Each drive sprocket of a tracked toy ends in an orange lamp-like cap, see-through but unlit. The cap also keeps the sprocket from creeping off its axle.

The axle is a cross, 4.7 mm over its arms, which are 1.86 mm thick. It stands 3.9 mm out of the sprocket's flat hub, which is 7.4 mm across, and its end is chamfered. The sprocket's rim, 29 mm across, ends level with the hub. The cap may stand out by up to 20 mm and should stay inside that rim. It turns with the axle at up to 193 rpm and is pushed on and pulled off by hand. 100,000 a year.

Seen from the side this is the brightest thing on the track, so it is moulded in tinted polycarbonate.

There are only 3.9 mm of axle to hold. The socket is 3.9 mm deep. It grips the tips of one pair of arms by 0.04 mm and is free on its other faces, with a flared mouth to find the axle.

The outside is a drum, 16 mm across and 11.8 mm high in all, on a ringed neck, whose groove, 2.3 mm wide and 0.9 mm deep, gives fingernails a hold to pull. A solid drum would sink and cloud, so a ring-shaped hollow leaves a 1.9 mm wall round the drum, 1 mm at the neck, and a central post for the socket; a thin core runs up that post too. The mould parts at the foot of the drum, and two slides form the neck.

CAD program (FreeCAD, mm):

```python
"""Orange cap. A drum on a ringed neck, with a socket for the axle's end."""

import math
import FreeCAD as App
import Part
from FreeCAD import Vector

PITCH = 8
BEAM_W = 7.4
LAND = 2.9  # parallel length of the socket, from its closed end
AXLE_D, AXLE_ARM = 4.7, 1.86  # over the axle's arms, and their thickness
AXLE_GRIP, AXLE_PLAY = 0.04, 0.06  # a cross hole grips the tips of one pair of arms and springs oval, its other faces are free: gripped over 5.8 it slides with about 12 N, and this socket, over 2.4, with about 5 N
SKIN = 1.5  # from the top's rim down to the hollow; the top is dished by 0.3, which leaves 1.2
X = Vector(1, 0, 0)
Z = Vector(0, 0, 1)


def turned(*profile):
    """Revolves an outline of (radius, height) about z."""
    points = [Vector(x, 0, z) for x, z in profile]
    section = Part.Face(Part.makePolygon(points + points[:1]))
    return section.revolve(Vector(0, 0, 0), Z, 360)


def axle_plan(z, grow=0):
    """The outline of an axle's cross at that height, with all its sides moved out by grow."""
    w = (AXLE_ARM + AXLE_PLAY) / 2 + grow
    rx = (AXLE_D - AXLE_GRIP) / 2 + grow
    ry = (AXLE_D + 2 * AXLE_PLAY) / 2 + grow
    ax = math.sqrt(rx**2 - w**2)
    ay = math.sqrt(ry**2 - w**2)

    def line(x1, y1, x2, y2):
        return Part.makeLine(Vector(x1, y1, z), Vector(x2, y2, z))

    def arc(x1, y1, x2, y2, x3, y3):
        return Part.Arc(Vector(x1, y1, z), Vector(x2, y2, z), Vector(x3, y3, z)).toShape()

    return Part.Wire([
        arc(ax, -w, rx, 0, ax, w),
        line(ax, w, w, w),
        line(w, w, w, ay),
        arc(w, ay, 0, ry, -w, ay),
        line(-w, ay, -w, w),
        line(-w, w, -ax, w),
        arc(-ax, w, -rx, 0, -ax, -w),
        line(-ax, -w, -w, -w),
        line(-w, -w, -w, -ay),
        arc(-w, -ay, 0, -ry, w, -ay),
        line(w, -ay, w, -w),
        line(w, -w, ax, -w),
    ])


def axle_hole(depth):
    """What is cut for an axle, from z = 0 out to that depth: a land that grips along x, then a flared lead-in."""
    land = Part.Face(axle_plan(0)).extrude(Z * LAND)
    flare = (depth - LAND) * math.tan(math.radians(4))
    mouth = Part.makeLoft([axle_plan(LAND), axle_plan(depth, flare)], True, True)
    return land.fuse(mouth)


def axle_socket(depth):
    """A blind cross hole that opens down at z = 0."""
    hole = axle_hole(depth + 0.1)
    hole.rotate(Vector(0, 0, 0), X, 180)
    hole.translate(Z * depth)
    return hole


r, neck, height = PITCH, 4, 11.8
ring = [(r - 0.3, 0), (r - 0.3, 1.4), (r - 0.9, 1.7), (r - 0.9, neck)]
cap = turned((0, 0), *ring, (r, neck), (r - 0.1, height - 0.3), (r - 0.4, height), (r - 1.1, height), (r - 1.3, height - 0.3), (0, height - 0.3))
cap = cap.cut(turned((BEAM_W / 2, 0), (r - 1.9, 0), (r - 2, height - SKIN), (BEAM_W / 2 + 0.1, height - SKIN)))
cap = cap.cut(axle_socket(3.9))
cap = cap.cut(Part.makeCone(1.25, 1.1, height - SKIN))

result = cap.removeSplitter()
Part.show(result)
```
